A video antenna on a camera drone must stand up and back from the right side of the nose, and it should be replaceable. Its stem is 3.2 mm across and 34.7 mm long, with a 16.2 mm can on top. Positions are out from the centre plane, forward of the motors' midpoint and up from the floor, in mm. The stem's foot sits at (12.7, 45, 41); from there it rises 35 degrees, heading backward and 30.5 degrees outward, and its lead leaves at the foot.

The mount shares one M2 screw at 53.4 forward, 38.5 up, with the canopy's skirt, whose outer face is 15.9 out. Just behind the skirt, whose rear edge is 49.2 forward, the side frame is bare at 14.8 out and has a 2.2 mm hole at 47.2 forward, 35.2 up. The frame is 2.6 thick there; its top edge, 43 up at the screw, dips to 37.3 up between 47 and 41 forward, which leaves room for the stem's foot. Allow for a 3 N push on the can. 5,000 a year.

One screw alone would let the antenna swing, since 3 N on the can acts some 47 mm from the screw. A 2.15 mm peg in the frame's hole, 7 mm from the screw, fixes the angle. The plate is 2 mm thick and lies on the canopy's skirt; behind the skirt a pad 1.1 mm thick fills the step down to the frame.

The piece is moulded in PA6, stiff enough to hold the stem and springy enough to grip it. An arm runs along the stem and carries a sleeve 9.5 mm long. The stem's seat is drilled to 3.1 mm after moulding, because our moulds have no slanted slides.

The stem is 0.1 mm larger than the seat. A slit 1 mm wide along the sleeve's inner side makes two jaws that spring open, so the stem can be pressed in and pulled out again. The drill's cone stops its foot, and a wider mouth leads it in.

The model, in CadQuery:

```python
"""Antenna mount right."""

import math
import cadquery as cq

M2_CLEAR = 2.2
FRAME_X = 12.2
FRAME_MID = 2.6
FRAME_TOP = 43
CANOPY_SCREW = (53.4, 38.5)
MOUNT_PEG, MOUNT_PEG_SIZE, MOUNT_PAD_Y = (47.2, 35.2), (2.15, 2), 49  # the peg, 0.05 under its hole, clocks the mount on the side frame
MOUNT_X, MOUNT_T, MOUNT = 15.9, 2, [(44.6, 33.7, 1), (54, 33.7, 2), (58.7, 37, 1), (58.7, 41.4, 1), (56.6, FRAME_TOP, 1), (44.6, FRAME_TOP)]
ANTENNA_FOOT = (12.7, 45, 41)
ANTENNA_SPLAY = 30.5
ANTENNA_RISE = 35
STEM_L = 34.7
STEM_HOLE, STEM_LEAD_IN, DRILL_POINT, MOUNT_PARTING = 3.1, 3.5, 118, 1.5  # the seat is drilled, since the shop's moulds have no slanted slides
MOUNT_ARM = [(MOUNT_PARTING, -2.75), (3.6, -2.65), (4.4, -1.6), (4.4, 1.6), (3.6, 2.65), (MOUNT_PARTING, 2.75)], (-1.8, 21.5)
MOUNT_SLIT = [(-2.8, 0.55), (-1.4, 0.5), (-1.4, -0.5), (-2.8, -0.55)]  # along the sleeve's inner side, so that its two jaws spring on the stem
MOUNT_SLEEVE = [(MOUNT_PARTING, 2.75), (-1.3, 2.55), (-2.8, 1.1), *MOUNT_SLIT, (-2.8, -1.1), (-1.3, -2.55), (MOUNT_PARTING, -2.75)], (6.5, 16)
MOUNT_BED = [(MOUNT_PARTING, -0.6), (-0.9, -0.7), (-0.9, -2.58), (MOUNT_PARTING, -2.75)], (-1.8, 6.5)


def outline(corners):
    """The face inside corners (u, v) or (u, v, radius)."""
    points = [c[:2] for c in corners]
    sketch = cq.Sketch().polygon(points + points[:1])
    for u, v, *radius in corners:
        if radius:
            sketch = sketch.reset().vertices(cq.selectors.NearestToPointSelector((u, v, 0))).fillet(radius[0])
    return sketch.reset()


def antenna_plane():
    """z runs up the right antenna's stem, x outward."""
    splay, rise = math.radians(ANTENNA_SPLAY), math.radians(ANTENNA_RISE)
    way = cq.Vector(math.sin(splay) * math.cos(rise), -math.cos(splay) * math.cos(rise), math.sin(rise))
    return cq.Plane(ANTENNA_FOOT, xDir=cq.Vector(1, 0, 0) - way * way.x, normal=way)


def along_stem(section, reach):
    """A section (outward, upward), carried along the right antenna's stem; its ends stay parallel to x, the mould's pull."""
    way = antenna_plane().zDir
    plane = cq.Plane(cq.Vector(ANTENNA_FOOT) + way * reach[0], xDir=(1, 0, 0), normal=(0, way.y, way.z))
    wire = cq.Workplane(plane).polyline(section).close().val()
    return cq.Workplane(obj=cq.Solid.extrudeLinear(wire, [], way * (reach[1] - reach[0])))


def stem_seat():
    """The stem's seat, from the cone that stops its foot; it widens to a lead-in at the sleeve's mouth."""
    r, wide, mouth, slope = STEM_HOLE / 2, STEM_LEAD_IN / 2, MOUNT_SLEEVE[1][1] - 1, math.tan(math.radians(DRILL_POINT / 2))
    seat = (
        cq.Workplane("XZ")
        .polyline([(0, -r / slope), (r, 0), (r, mouth - (wide - r) / slope), (wide, mouth), (wide, STEM_L), (0, STEM_L)])
        .close()
        .revolve(360, (0, 0, 0), (0, 1, 0))
    )
    return cq.Workplane(obj=seat.val().moved(antenna_plane().location))


def make_antenna_mount_right():
    """A plate, pegged to the side frame under the canopy's screw, and an arm with a slit sleeve into which the stem is pressed down to a cone."""
    seat, (peg_d, peg_l) = FRAME_X + FRAME_MID, MOUNT_PEG_SIZE
    side = cq.Workplane("YZ", origin=(MOUNT_X, 0, 0))
    mount = side.placeSketch(outline(MOUNT)).extrude(MOUNT_T, taper=2)
    pad = [MOUNT[0], (MOUNT_PAD_Y, MOUNT[0][1]), (MOUNT_PAD_Y, MOUNT[-1][1]), MOUNT[-1]]
    mount = mount.union(side.placeSketch(outline(pad)).extrude(seat - MOUNT_X))
    for section, reach in (MOUNT_ARM, MOUNT_SLEEVE, MOUNT_BED):
        mount = mount.union(along_stem(section, reach))
    mount = mount.cut(stem_seat())
    peg = (
        cq.Workplane("YZ", origin=(seat, *MOUNT_PEG))
        .circle(peg_d / 2)
        .extrude(-peg_l)
        .faces("<X")
        .chamfer(0.3)
    )
    screw_hole = side.pushPoints([CANOPY_SCREW]).circle(M2_CLEAR / 2).extrude(MOUNT_T)
    return mount.union(peg).cut(screw_hole)


result = make_antenna_mount_right()
```
